- Closes off the electronics below when a fitter opens a fan's terminal box, and keeps mains, alarm and control wires apart.
- Datum: control board's top face z = 0; motor axis, y towards the cables.
- Terminal blocks, centred at y = 33, 14 mm wide: 24.8 long at x = -34.5 (400 V mains), 17.3 at x = 0, 27.3 at x = 34.5.
- Two M3 threaded spacers under the board at (±49, 65).
- Box roof at z = 19.8, with an opening from x = -60 to 60 and y = 24 to 73.
- Gland wall at y = 78.5. Three M20 gland ends reach in to y = 75, with axes at z = 9.3 in line with the blocks.
- Earth lug: 10 mm wide, enters from -x at y = 47, from z = 9.3 up.
- Up to 95 °C; flame-retardant.
- 3,000 a year.

A fitter's fingers, screwdriver and wire ends must not reach the boards, so the tray has a floor and walls that end just under the roof, round the opening. At 19.5 mm high they leave 0.3 mm. Flame-retardant polycarbonate insulates and takes a knock from a screwdriver.

Floor and walls start at 2 mm, with 1° of draft. Two partitions at x = ±15 make the three bays, and each bay lies in line with its own gland. The side towards the glands is open, because the housing wall closes it.

- Three windows in the floor fit round the terminal blocks with 0.4 mm of play.
- Three notches at the front edge clear the gland ends, which dip below the floor.
- A slot in the left wall lets the earth lug in beside the mains terminals.
- Two 3.4 mm holes take screws into the board's spacers.

Every opening runs along the draw, so the mould needs no slides, and the flat underside is its parting face.

The part in build123d (millimetres):

```python
"""Terminal tray. Shuts the terminal box off from the electronics, and parts it into mains, alarm and control bays"""

from math import radians, tan
from build123d import *

DRAFT = 1.5
BOX_H = 59
GLAND_X = (-34.5, 0, 34.5)
EARTH_AT, EARTH_H, EARTH_W, EARTH_T = (-54, 47), 52, 10, 6.5  # lug in the terminal box for the supply's protective earth
BOARD_H = 8
BOARD_T = 1.6
SPACER_L = 25
POWER_TOP = BOARD_H + BOARD_T
CONTROL_H = POWER_TOP + SPACER_L
TERMINAL_Y, TERMINAL_W, TERMINAL_L = 33, 14, (24.8, 17.3, 27.3)  # mains, alarm and control blocks, each in line with its gland
TRAY, TRAY_T, TRAY_H, TRAY_PLAY, PARTITION_X = [(62, 22.5), (62, 62), (50, 74), (50, 78.3)], 2, 19.5, 0.4, 15


def both(points):
    """Points on the right, and their mirror images on the left."""
    return [*points, *((-x, y) for x, y in reversed(points))]


SPACERS = both([(55, 19), (49, 65)])


def outline(half, radius, grow=0):
    """A symmetric outline with round corners, from its right half."""
    with BuildSketch() as s:
        with BuildLine():
            Polyline(both(half), close=True)
        make_face()
        if grow:
            offset(amount=grow, kind=Kind.INTERSECTION)
        fillet(s.vertices(), radius)
    return s.sketch


def oblong(length, width, radius, at=(0, 0)):
    with BuildSketch() as s, Locations(at):
        RectangleRounded(length, width, radius)
    return s.sketch


def drafted(sketch, start, end, draft=DRAFT):
    """The sketch at height start, growing by the draft on its way to height end."""
    height = abs(end - start)
    with BuildPart() as p:
        with BuildSketch(Plane.XY.offset(end)):
            add(sketch)
            offset(amount=height * tan(radians(draft)), kind=Kind.INTERSECTION)
        extrude(amount=height, taper=draft)
        if start < end:
            mirror(about=Plane.XY.offset(end), mode=Mode.REPLACE)
    return p.part


def post(d, start, end, draft=DRAFT):
    """A round boss or core pin of diameter d at height start."""
    return turned([(0, start), (d / 2, start), (d / 2 + abs(end - start) * tan(radians(draft)), end), (0, end)])


def turned(profile):
    """A body of revolution from corners (r, z) or (r, z, fillet)."""
    with BuildPart() as p:
        with BuildSketch(Plane.XZ) as s:
            with BuildLine():
                Polyline([c[:2] for c in profile], close=True)
            make_face()
            for r, z, radius in (c for c in profile if len(c) == 3):
                fillet(s.vertices().sort_by_distance((r, z))[0], radius)
        revolve(axis=Axis.Z)
    return p.part


back, front = TRAY[0][1], TRAY[-1][1]
with BuildPart() as p:
    extrude(outline(TRAY, 1), TRAY_H, taper=1)
    add(drafted(outline([*TRAY[:-1], (TRAY[-1][0], front + 10)], 1, -TRAY_T), TRAY_T, TRAY_H + 1, 1), mode=Mode.SUBTRACT)
    with BuildSketch(), Locations(both([(PARTITION_X, (back + front) / 2)])):
        Rectangle(TRAY_T, front - back - 0.5)
    extrude(amount=TRAY_H, taper=1)
    with Locations((-TRAY[0][0], EARTH_AT[1], -CONTROL_H - BOARD_T)):
        add(drafted(oblong(8, EARTH_W + 2 * TRAY_PLAY, 0.5), EARTH_H - EARTH_T - TRAY_PLAY, BOX_H, 2), mode=Mode.SUBTRACT)
    for x, length in zip(GLAND_X, TERMINAL_L):
        add(drafted(oblong(length + 2 * TRAY_PLAY, TERMINAL_W + 2 * TRAY_PLAY, 0.5, (x, TERMINAL_Y)), 0, TRAY_T), mode=Mode.SUBTRACT)
        add(drafted(oblong(14.5, 7.5, 0.5, (x, front)), 0, TRAY_T), mode=Mode.SUBTRACT)
    with Locations(SPACERS[1:3]):
        add(post(3.4, 0, TRAY_T), mode=Mode.SUBTRACT)

result = p.part
```
